On the back of a robotic index finger's first link, this cover clamps two flexible hinge strips, shields two return springs and stops the finger from bending backwards. Measured from the knuckle's axis (z along the finger, y to the back), the hinge strips' tops are at y 0.6; the knuckle's ends at z 39.9, where the middle joint's begins, and each has a 0.2 mm bead, at z 5.2 and 41.3; the link is 19 mm wide, with a raised strip to y 1.4 that is 3.6 mm wide from z 3.4 and 6.6 mm wide from z 20.2 to 34.8, and a 6.6 mm boss at z 23.5 that ends at y 2.5 and takes an M2x10 screw. A spring screw at z 5.2 reaches y 5.3, a spring post at z 31.5 reaches y 5.8, and the 3.5 mm springs run out over hinges at z 0 and 46.5, where the neighbouring covers end square, 0.1 mm short of the hinge line. We need 150 a year for classroom use.

One screw has to clamp both hinge strips, so the cover's flat underside presses on the beads and the roof of its pocket rests on the boss. I print it in PLA on the flat underside, with supports in the tunnels.

The ends are square and stop 0.1 mm short of each hinge line. With the finger straight they leave 0.2 mm to the neighbouring covers, so they meet them and act as the backstop about 1° past straight at the knuckle and 1.4° at the middle joint.

Two arched tunnels 7.8 mm wide house the springs. The one at the knuckle reaches y 5.6 and clears the screw head by 0.3 mm. The one towards the middle joint reaches y 6.8 and clears the post by 1 mm. The back slopes from 11.5 mm above the hinge plane to 8.3 mm, which leaves a 1.5 mm roof at the thin end.

A pocket underneath fits round the raised strip with 0.1 mm a side, so the cover cannot turn on its single screw. The screw head is sunk at y 8.2, and the rim of its seat is eased.

The part in build123d (millimetres):

```python
"""Index proximal cover."""

from collections import namedtuple
from functools import cache
from math import cos, dist, pi, sin
from build123d import *

SUB, AND = Mode.SUBTRACT, Mode.INTERSECT
FIT = 0.2  # room between printed pieces
SEAM = 0.1  # from a hinge to a backstop, and each side of a piece that is pushed into its place
HEAD_H = 1.2
SINK_D = 4.1
PASS_D = 2.3
SINK_EASE = 0.4  # the eased rim of a seat in a digit's cover
Finger = namedtuple("Finger", "name fan proximal distal belly knuckle_bend joint_bend strands depth actuator")
INDEX = Finger("Index", 4, 46.5, 46, 12.6, 75, 84, (-3.2, 3.2), 5.6, 3)
FINGER_W, KNUCKLE_H, JOINT_H, END_DEPTH = 19, 11.5, 8.3, 9.2
PAD_FROM = 11.3
PAD_TO = 11
LIG_T = 1.2
FACE = LIG_T / 2
RIB_AT = 5.2
BOSS_BACK = 23
BOSS_D = 6.6
BOSS_TOP = 2.5
PROXIMAL_HEAD = 8.2
TUNNEL_W, TUNNEL_TOP, TUNNEL_R = 7.8, 6.8, 3
JOINT_POST_AT = 15  # from the middle joint back to its spring's post; the spring pulls 2.3 N straight, 3.7 N shut
HOOK_AT = RIB_AT
HOOK_D = 3.6
HOOK_ROOM = 5.6
RING_POINTS = 28


def ring(n_front, n_back):
    """Points round a unit superellipse, from the middle of its back: 2 is an ellipse, 5 nearly square."""
    points = []
    for k in range(RING_POINTS):
        t = pi / 2 + 2 * pi * k / RING_POINTS
        n = n_back if sin(t) > 0 else n_front
        r = (abs(cos(t)) ** n + abs(sin(t)) ** n) ** (-1 / n)
        points.append((r * cos(t), r * sin(t)))
    return points


def blend(places, values, at):
    """A smooth curve through the values that never overshoots them."""
    at = min(max(at, places[0]), places[-1])
    rates = [(v - u) / (b - a) for a, b, u, v in zip(places, places[1:], values, values[1:])]
    slopes = [rates[0], *(2 * p * q / (p + q) if p * q > 0 else 0 for p, q in zip(rates, rates[1:])), rates[-1]]
    k = max(i for i in range(len(rates)) if places[i] <= at)
    h = places[k + 1] - places[k]
    t = (at - places[k]) / h
    return (1 - t) ** 2 * ((1 + 2 * t) * values[k] + t * h * slopes[k]) + t * t * ((3 - 2 * t) * values[k + 1] + (t - 1) * h * slopes[k + 1])


def outline(points):
    return Wire([Edge.make_spline(points + points[:1], parameters=list(range(len(points) + 1)))])


def skin(rows, section, count):
    """A loft through sections at even steps along the rows."""
    run = [0]
    for a, b in zip(rows, rows[1:]):
        run.append(run[-1] + dist(a, b))
    even = [[blend(run, column, run[-1] * k / (count - 1)) for column in zip(*rows)] for k in range(count)]
    return Solid.make_loft([outline(section(*row)) for row in even])


def facing(place, way):
    return Plane(place, z_dir=way).location


def slab(x0, x1, y0, y1, z0, z1):
    return Solid.make_box(x1 - x0, y1 - y0, z1 - z0, Plane((x0, y0, z0)))


def plan(y):
    """The sketch plane at y, with x and z as its axes; it faces the palm side."""
    return Plane.XZ.offset(-y)


def screw_seat(place, below, above=12):
    """Counterbore, countersink and clearance hole for an M2 screw whose head is at this place."""
    cone = HEAD_H - (PASS_D - 2) / 2
    with BuildPart() as seat:
        with BuildSketch(Plane.XZ):
            Polygon((0, -below), (PASS_D / 2, -below), (PASS_D / 2, -cone), (SINK_D / 2, (SINK_D - PASS_D) / 2 - cone), (SINK_D / 2, above), (0, above), align=None)
        revolve(axis=Axis.Z)
    return seat.part.moved(place)


def eased_rim(body, z):
    """What the rim of a screw's seat loses, square to the back of a digit."""
    at, out = max(body.find_intersection_points(Axis((0, 0, z), (0, 1, 0))), key=lambda hit: hit[0].Y)
    return Solid.make_cone(SINK_D / 2 - SINK_EASE, SINK_D / 2 + 2 * SINK_EASE, 3 * SINK_EASE, Plane(at - out * 2 * SINK_EASE, z_dir=out))


def from_back(x, y, z):
    return facing((x, y, z), (0, 1, 0))


def tunnel(z0, z1, top=TUNNEL_TOP):
    """The arch in which a spring lies."""
    with BuildPart() as arch:
        with BuildSketch(Plane.XY.offset(z0)) as section:
            Rectangle(TUNNEL_W, top, align=(Align.CENTER, Align.MIN))
            fillet(section.vertices().group_by(Axis.Y)[-1], TUNNEL_R)
        extrude(amount=z1 - z0)
    return arch.part


def link_section(z, half, mid, back, front):
    return [(half * c, mid + s * (back - mid if s > 0 else front + mid), z) for c, s in ring(2.8, 2.6)]


@cache
def proximal_skin(finger):
    length, half = finger.proximal, FINGER_W / 2
    rows = [(z, half - 0.1 * z / length, 0, KNUCKLE_H + (JOINT_H - KNUCKLE_H) * z / length, front) for z, front in
            [(0, END_DEPTH), (PAD_FROM - 2, END_DEPTH + 0.7), (0.48 * length, finger.belly), (length - PAD_TO + 1.5, END_DEPTH + 0.4), (length, END_DEPTH)]]
    return skin(rows, link_section, 14)


def island(finger, room=0):
    """The raised strip on a proximal phalanx that carries one spring's stud, the cover's boss and the other spring's post."""
    boss, post = finger.proximal - BOSS_BACK, finger.proximal - JOINT_POST_AT
    with BuildSketch() as face:
        for near, far, width in ((HOOK_AT, boss, HOOK_D), (boss, post, BOSS_D)):
            with Locations((0, (near + far) / 2)):
                SlotCenterToCenter(far - near, width + room, rotation=90)
    return face.sketch


@cache
def make_proximal_cover(finger):
    length = finger.proximal
    boss = length - BOSS_BACK
    with BuildPart() as cover:
        add(proximal_skin(finger))
        add(slab(-FINGER_W, FINGER_W, FACE, 20, SEAM, length - SEAM), mode=AND)
        add([tunnel(0, HOOK_AT + HOOK_D / 2 + FIT, HOOK_ROOM), tunnel(boss + BOSS_D / 2 + FIT, length)], mode=SUB)
        with BuildSketch(plan(BOSS_TOP)):
            add(island(finger, 2 * SEAM))
        extrude(amount=BOSS_TOP, mode=SUB)
        add(screw_seat(from_back(0, PROXIMAL_HEAD, boss), PROXIMAL_HEAD), mode=SUB)
        add(eased_rim(proximal_skin(finger), boss), mode=SUB)
    return cover.part


result = make_proximal_cover(INDEX)
```
